The right side of a wheeled standing frame for walking therapy needs an upright structure that carries a motorised leg, half a seat lift and half a console. Datum: x = 0 on its centre plane, positive toward the machine's middle; y = 0 at its front face, positive rearward; z = 0 at the floor.

- Stands on a 50 mm wide rail whose top is at z = 135.
- Leg drive: four M8 bolts along x at (y, z) = (275, 933), (275, 980), (47.9, 1059.4), (242.1, 1059.4), in 14 mm sleeves; its standoffs bear at x = 25.
- Seat crossbars: M8 bolts along y at x = 6, z = 535, 660, 735. Console: the same at x = -12.5, z = 932, 992. Both in 12 mm sleeves.
- Side cover on the outer face, 3.5 mm tapping screws. A brace meets the front face at z = 466, a push handle the rear face at 820 and 990.
- Load: 1,180 N down at x = 213, a million times a year.
- Seat: a patient who drops onto it puts 2,360 N down at y = 765, half of it on this side, through the crossbars' bolts.
- 200 a year.

The leg drive's bolts lie near the top, where two posts and a welded header would have their corner welds. With a million load cycles a year I don't want welds there, so the column is one hoop of 50 × 30 × 3 tube, bent at 70 mm radius. Two of the bolts pass through the bends themselves. The push handle's upper weld still lies close to a bolt; it doesn't carry the stride, but it softens the tube there, so that spot needs a fatigue test. So do the welds at the hoop's feet and at the brace, which do carry the stride.

6063 welds well, but in T6 it would crack in these bends: their outside stretches by 15/70 = 21%, and T6 breaks at about 10%. So the tube is bent and welded as T4, and the welded side frame is then aged to T6. The 50 mm side lies across the machine, against the load's 1,180 N × 213 mm = 251 N m. Even if one upright took all of it, that is 46 MPa over 5,400 mm³ in the plain tube, and about 68 across a 14.2 mm hole. At the hole's edge it is some 2.15 times as much, 146 MPa: a swing of 73 to either side of a mean of 73. 6063-T6 lasts at about 70 when the mean is zero, but it breaks at about 240, so at this mean it lasts only at 70 × (1 - 73/240) = 49. The uprights share the load, but in what measure isn't known, so these holes need the fatigue test too.

The seat asks more, and against the 30 mm side. A drop brings 1,180 N × 750 mm = 885 N m into the front upright at the crossbars. Shared evenly by the lengths above and below them, that is 443 N m each, or 112 MPa over 3,950 mm³ in the plain tube, and 143 over the 3,100 mm³ left at a crossbar bolt, with 12.2 mm out of one wall and 9 out of the other. T6 yields at about 160, which these holes reach once either length takes 56% of the moment, but beside the brace's weld, as welded, at about 65: there the upright would yield. So the ageing follows the welding: 6063 that is welded as T4 with 4043 wire and then aged is reckoned at 85% of T6 beside the weld, 136 MPa, which the plain tube reaches once either length takes 61% of the moment. How the two lengths share it isn't known, so a side frame aged that way must bear this load in a test before the column is made for sale.

Each bolt hole is 9 mm, opened on one wall only to 12.2 or 14.2. The sleeve enters there and bears on the far wall, so tightening doesn't crush the tube. Eight 2.7 mm pilots take the cover's screws. The front upright has no spare holes for other heights. Nothing would use them, and a 9 mm hole at z = 495 would begin 7 mm above the brace, in metal that its weld softens, and raise the seat's 112 MPa there to 135.

The part in FreeCAD (millimetres):

```python
"""Right column."""

import math

import FreeCAD as App
import Part
from FreeCAD import Vector

X, Y, Z = Vector(1, 0, 0), Vector(0, 1, 0), Vector(0, 0, 1)
SIDES = {"right": -1, "left": 1}  # the patient's, who faces -y
CLEAR = {3: 3.4, 4: 4.5, 5: 5.5, 6: 6.6, 8: 9, 10: 10.5}  # ISO 273
PILOT = 2.7  # for ST3.5 tapping screws


def polar(length, degrees):
    return length * math.cos(math.radians(degrees)), length * math.sin(math.radians(degrees))


TRACK = 360  # centre of each side frame
TUBE_W, TUBE_H, TUBE_WALL = 50, 30, 3
OUTER = TRACK + TUBE_W / 2
BASE_TOP = 135
TUBE_R = 70  # bent and welded as T4, then aged to T6 with the whole side frame
COLUMN_DEPTH, COLUMN_TOP = 290, 1085
COLUMN_Y = (TUBE_H / 2, COLUMN_DEPTH - TUBE_H / 2)
CRUSH_HOLE = 12.2
HIP_CRUSH_HOLE = 14.2
COVER_SCREWS = [(y, z) for y in COLUMN_Y for z in (160, 440, 700, 960)]
HOOP_PATH = [(0, COLUMN_Y[0], BASE_TOP), (0, COLUMN_Y[0], COLUMN_TOP - TUBE_H / 2),
             (0, COLUMN_Y[1], COLUMN_TOP - TUBE_H / 2), (0, COLUMN_Y[1], BASE_TOP)]
CROSS_BOLT_X, CROSS_BOLTS = 354, (535, 660, 735)
RIM_W = 25
RIM_X = OUTER - RIM_W / 2
CONSOLE_BOLTS = (932, 992)
STANDOFF_Z, IN_BEND = (933, 980), polar(TUBE_R, 58)
BEND_Z = COLUMN_TOP - TUBE_H / 2 - TUBE_R
STANDOFFS = [(COLUMN_Y[1], z) for z in STANDOFF_Z] + [(y + k * (TUBE_R - IN_BEND[0]), BEND_Z + IN_BEND[1]) for y, k in zip(COLUMN_Y, (1, -1))]


def drill(shape, d, points, way, depth):
    return shape.cut([Part.makeCylinder(d / 2, depth, Vector(*p), way) for p in points])


def rounded_rectangle(centre, w, h, r):
    """A horizontal wire, w along x and h along y."""
    x, y = w / 2 - r, h / 2 - r
    arcs = [Part.makeCircle(r, centre + Vector(i * x, j * y, 0), Z, start, start + 90)
            for i, j, start in ((1, 1, 0), (-1, 1, 90), (-1, -1, 180), (1, -1, 270))]
    edges = []
    for arc, following in zip(arcs, arcs[1:] + arcs[:1]):
        edges += [arc, Part.makeLine(arc.Vertexes[-1].Point, following.Vertexes[0].Point)]
    return Part.Wire(edges)


def bent_path(corners, radius):
    """A wire through the corners, with an arc in each right-angled bend."""
    points = [Vector(*p) for p in corners]
    edges, start = [], points[0]
    for a, b, c in zip(points, points[1:], points[2:]):
        back, ahead = (a - b).normalize(), (c - b).normalize()
        first, last = b + back * radius, b + ahead * radius
        middle = b + (back + ahead) * (radius * (1 - math.sqrt(0.5)))
        edges += [Part.makeLine(start, first), Part.Arc(first, middle, last).toShape()]
        start = last
    edges.append(Part.makeLine(start, points[-1]))
    return Part.Wire(edges)


def bent_tube(w, h, wall, corners, radius):
    corner = math.ceil(wall + 1)
    path, foot = bent_path(corners, radius), Vector(*corners[0])
    outside = path.makePipeShell([rounded_rectangle(foot, w, h, corner)], True, False)
    inside = path.makePipeShell([rounded_rectangle(foot, w - 2 * wall, h - 2 * wall, corner - wall)], True, False)
    return outside.removeSplitter().cut(inside.removeSplitter()).removeSplitter()


s = SIDES["right"]

hoop = bent_tube(TUBE_W, TUBE_H, TUBE_WALL, HOOP_PATH, TUBE_R)
bolts = [(s * (x - TRACK), 0, z) for x, heights in ((CROSS_BOLT_X, CROSS_BOLTS), (RIM_X, CONSOLE_BOLTS)) for z in heights]
hoop = drill(hoop, CLEAR[8], bolts, Y, TUBE_H)
hoop = drill(hoop, CRUSH_HOLE, bolts, Y, TUBE_WALL)
hip_bolts = [(-s * TUBE_W / 2, y, z) for y, z in STANDOFFS]
hoop = drill(hoop, CLEAR[8], hip_bolts, X * s, TUBE_W)
hoop = drill(hoop, HIP_CRUSH_HOLE, hip_bolts, X * s, TUBE_WALL)
hoop = drill(hoop, PILOT, [(s * TUBE_W / 2, y, z) for y, z in COVER_SCREWS], X * -s, TUBE_WALL)

result = hoop.removeSplitter()
Part.show(result)
```
